Please design the clear front of an underwater lamp. There are two lamps a vehicle, 120 lenses a year.

All sizes are in mm, forward from the back face of the metal lamp body's 33 flange; only its 11 diameter stem reaches further back, by 18. The body has a shoulder of 30 diameter facing forward at 6. From there a 26.9 spigot runs to 13.5, with a 2 mm O-ring in a groove from 8 to 10.7, meant for a 27 bore. An M26 x 1 male thread follows from 15.5 to 21, where the body ends. On that end sits a 20 diameter LED module of 8 W, whose optics reach to 25.2.

The lamp works at 150 m depth, 1.5 MPa, and is air-filled. It hangs at the bow and gets knocked. The front is unscrewed by hand for service, so the O-ring must survive refitting.

One piece of acrylic can be window, seal seat and thread at once, which saves a retaining ring and a second seal. It is bored and threaded from rod, then polished.

The front is 9 mm thick over a 25 mm bore. As a freely supported disc it sees 1.24 × 1.5 × 12.5²/9² = 3.6 MPa; the thickness is there for knocks. Its inner face at 29 mm clears the optics by 3.8 mm.

The outside is 33 mm, so 3 mm of wall stands round the 27 mm seal bore: as a thick ring it sees 2 × 1.5 × 16.5²/(16.5² − 13.5²) = 9.1 MPa at the bore. The rim lands on the body's shoulder, and there the water's 860 N on the seal's area presses on about 73 mm², or 12 MPa. So depth tightens the joint and doesn't hang on the thread.

A chamfer 2 mm long and 0.7 mm deep leads the O-ring into the bore. The M26 x 1 thread runs from 14 to 23 mm, longer than the body's, so the rim seats first.

The part in build123d (millimetres):

```python
"""Lamp lens."""

from build123d import *

MOUTH = 1.4
LEAD_IN = 2
LAMP_D = 33
LAMP_FLANGE = 6
LAMP_SEAT = 27
LAMP_THREAD = 26
LAMP_LENGTH = 38
LENS_THREAD = (14, 23)
LENS_FLOOR = 29


def turn(*corners, mode=Mode.ADD):
    """Revolves an outline of (diameter, z) about z. A third value chamfers the corner: one size, or (across, along)."""
    points = []
    for k, (d, z, *edge) in enumerate(corners):
        across, along = (0, 0) if not edge else edge[0] if isinstance(edge[0], tuple) else edge * 2
        for other in (corners[k - 1], corners[(k + 1) % len(corners)]) if edge else (None,):
            step = Vector((other[0] - d) / 2, other[1] - z).normalized() if other else Vector()
            points.append((d / 2 + step.X * across, z + step.Y * along))
    with BuildSketch(Plane.XZ) as section:
        Polygon(*points, align=None)
    revolve(section.sketch, Axis.Z, mode=mode)


with BuildPart() as lens:
    turn((LAMP_SEAT, LAMP_FLANGE, (MOUTH / 2, LEAD_IN)), (LAMP_D, LAMP_FLANGE, 0.5), (LAMP_D, LAMP_LENGTH, 1.5), (0, LAMP_LENGTH), (0, LENS_FLOOR), (LAMP_THREAD - 1, LENS_FLOOR),
         (LAMP_THREAD - 1, LENS_THREAD[1]), (LAMP_THREAD, LENS_THREAD[1]), (LAMP_THREAD, LENS_THREAD[0]), (LAMP_SEAT, LENS_THREAD[0]))

result = lens.part
```
